The shoulder end of a hollow surgical arm link needs a cover that stays on when the rest of the link is opened for service. From the shoulder axis, x along the link, the link's rim lies at z 20: round at 49 mm radius, then running out along 580 mm arcs to (58.5, 69) and (58.5, -30), where the next cover starts after a 1 mm sealed gap. M3 threads wait at (20, 54) and (45, -30). A 54 mm shaft flange passes through on the axis, and turns with the link. The fixed column's face is at z 10; a 3 mm foam ring, 92 by 55 mm, must seal between it and the cover. The only load is the foam's squeeze. Splashes and wiping are expected, with 120 needed a year.

The foam should be squeezed by about a third, so it needs 2 mm. That puts the cover's outer face at z 12 and makes it 8 mm high.

I mill it from 6061 as a shallow tray with a 2.5 mm floor and 2.5 mm walls that stand on the link's rim. A flat sheet would lie too far from the column for the foam to touch. The straight edge at the gap has no wall, so the space inside runs on under the next cover.

A 55 mm opening clears the flange by 0.5 mm all round, and the foam ring starts at its edge. Two bosses of 3 mm radius carry countersunk M3 screws whose heads lie flush with the face, because it sweeps past the column. The outer edge is rounded by 2 mm. Paint matches the link.

The part in build123d (millimetres):

```python
"""Hub lid."""

import functools
import math
from build123d import *

UPPER_ARM = 475  # shoulder to elbow
CORNER = 6.5  # inside corners of milled pockets
CLEARANCE = {3: 3.4, 4: 4.5, 5: 5.5, 8: 9}
SUNK_HEAD = 2.24
SEAM_GAP = 1
FLANGE_D = 54
HUB_R, ELBOW_R, BOW_R, BOW_ANGLE = 49, 42, 580, 20.7
LID_Z = 12
SEAM_Z = 20
ARM_Z = 62
ARM_WALL = 2.5
BACK_BOSSES, BELLY_BOSSES = (20, 70, 90, 155, 220, 300, 365, 430), (45, 90, 135, 195, 250, 320, 345, 392)  # along the arm
END_BOSSES, BOSS_INSET, LID_BOSS_R, LID_EDGE = (-90, -20, 55), 4.5, 3, 2  # angles round the elbow
LID_SEAM = 59  # beyond it the lid lifts off past the column's head
COVER_POSTS = [(66, -8), (165, 14)]
STANDING, HANGING = (Align.CENTER, Align.CENTER, Align.MIN), (Align.CENTER, Align.CENTER, Align.MAX)
FLIP = Rot(180, 0, 0)


def polar(radius, angle, centre=(0, 0)):
    return centre[0] + radius * math.cos(math.radians(angle)), centre[1] + radius * math.sin(math.radians(angle))


def at(points, z, turn=Location()):
    """Places at height z, facing up, or turned."""
    return [Pos(x, y, z) * turn for x, y in points]


def post(d, z0, z1, mode=Mode.ADD):
    with Locations((0, 0, z0)):
        Cylinder(d / 2, z1 - z0, align=STANDING, mode=mode)


def hole(d, depth):
    Cylinder(d / 2, depth, align=HANGING, mode=Mode.SUBTRACT)


def reamed(d, depth):
    """A blind seat for a dowel, drilled a little deeper than it is reamed."""
    hole(d, depth)
    hole(round(d - 0.2, 1), depth + 1)


def sunk(d, depth):
    hole(CLEARANCE[d], depth)
    Cone(d / 2, SUNK_HEAD * d / 2, (SUNK_HEAD - 1) * d / 2, align=HANGING, mode=Mode.SUBTRACT)


def on(z, sketch):
    return Plane.XY.offset(z) * sketch


def rim(part, end):
    """The outer edges of a part's lowest (0) or highest (-1) face."""
    return part.faces().filter_by(Plane.XY).sort_by(Axis.Z)[end].outer_wire().edges()


def meeting(a, ra, b, rb, side):
    """The point ra from a and rb from b, left (1) or right (-1) of the line from a to b."""
    span = math.dist(a, b)
    return polar(ra, bearing_of(a, b) + side * math.degrees(math.acos((ra**2 + span**2 - rb**2) / (2 * ra * span))), a)


def bearing_of(a, b):
    return math.degrees(math.atan2(b[1] - a[1], b[0] - a[0]))


def toward(a, b, distance):
    return polar(distance, bearing_of(a, b), a)


ELBOW = (UPPER_ARM, 0)
BACK_CENTRE = polar(BOW_R - HUB_R, BOW_ANGLE - 90)
BELLY_CENTRE = meeting((0, 0), BOW_R + HUB_R, ELBOW, BOW_R + ELBOW_R, -1)
BACK_NORMAL = bearing_of(BACK_CENTRE, ELBOW) + math.degrees(math.acos((BOW_R - ELBOW_R) / math.dist(BACK_CENTRE, ELBOW)))


def on_arc(x, centre, radius):
    return x, centre[1] + math.sqrt(radius**2 - (x - centre[0]) ** 2)


def on_back(x, inset):
    """So far inside the arm's back, on its bow or its straight run."""
    start = polar(BOW_R - inset, BACK_NORMAL, BACK_CENTRE)
    return on_arc(x, BACK_CENTRE, BOW_R - inset) if x < start[0] else (x, start[1] - (x - start[0]) / math.tan(math.radians(BACK_NORMAL)))


ARM_BOSSES = [*(on_back(x, BOSS_INSET) for x in BACK_BOSSES), *(on_arc(x, BELLY_CENTRE, BOW_R + BOSS_INSET) for x in BELLY_BOSSES),
              *(polar(ELBOW_R - BOSS_INSET, angle, ELBOW) for angle in END_BOSSES)]
LID_DOWELS = [ARM_BOSSES[2], ARM_BOSSES[-len(END_BOSSES) - 2]]
LID_SCREWS = sorted(p for p in ARM_BOSSES if p not in LID_DOWELS)


def arm_outline(inset=0):
    """Two hubs, a hollow belly, and a bowed back that runs out straight to the elbow."""
    hub, end, normal = HUB_R - inset, ELBOW_R - inset, BACK_NORMAL
    with BuildSketch() as outline:
        with BuildLine():
            belly = RadiusArc(toward((0, 0), BELLY_CENTRE, hub), toward(ELBOW, BELLY_CENTRE, end), BOW_R + inset)
            elbow = ThreePointArc(belly @ 1, polar(end, 0, ELBOW), polar(end, normal, ELBOW))
            straight = Line(elbow @ 1, polar(BOW_R - inset, normal, BACK_CENTRE))
            back = RadiusArc(straight @ 1, polar(hub, 90 + BOW_ANGLE), inset - BOW_R)
            ThreePointArc(back @ 1, (-hub, 0), belly @ 0)
        make_face()
    return outline.sketch


def arm_room():
    with BuildSketch() as room:
        add(arm_outline(ARM_WALL))
        with Locations(ARM_BOSSES):
            Circle(LID_BOSS_R, mode=Mode.SUBTRACT)
        fillet([v for v in room.vertices() if any(abs(math.dist((v.X, v.Y), p) - LID_BOSS_R) < 0.01
                                                  for p in ARM_BOSSES) and arm_outline(ARM_WALL).wire().distance_to(v) < 0.01], CORNER)
    return room.sketch


def lid_outline(side):
    with BuildSketch() as outline:
        add(arm_outline())
        split(bisect_by=Plane.YZ.offset(LID_SEAM + side * SEAM_GAP / 2), keep=Keep.TOP if side > 0 else Keep.BOTTOM)
    return outline.sketch


@functools.cache
def whole_lid():
    with BuildPart() as lid:
        extrude(on(LID_Z, arm_outline()), SEAM_Z - LID_Z)
        fillet(rim(lid, 0), LID_EDGE)
        extrude(on(LID_Z + ARM_WALL, arm_room()), SEAM_Z - LID_Z, mode=Mode.SUBTRACT)
        post(FLANGE_D + 1, LID_Z, SEAM_Z, Mode.SUBTRACT)
        with Locations(at(LID_SCREWS + COVER_POSTS, LID_Z, FLIP)):
            sunk(3, SEAM_Z - LID_Z)
        with Locations(at(LID_DOWELS, SEAM_Z)):
            reamed(3.1, 4)
    return lid.part


side = -1

with BuildPart() as lid:
    add(whole_lid())
    extrude(lid_outline(side), ARM_Z, dir=(0, 0, 1), mode=Mode.INTERSECT)

result = lid.part
```
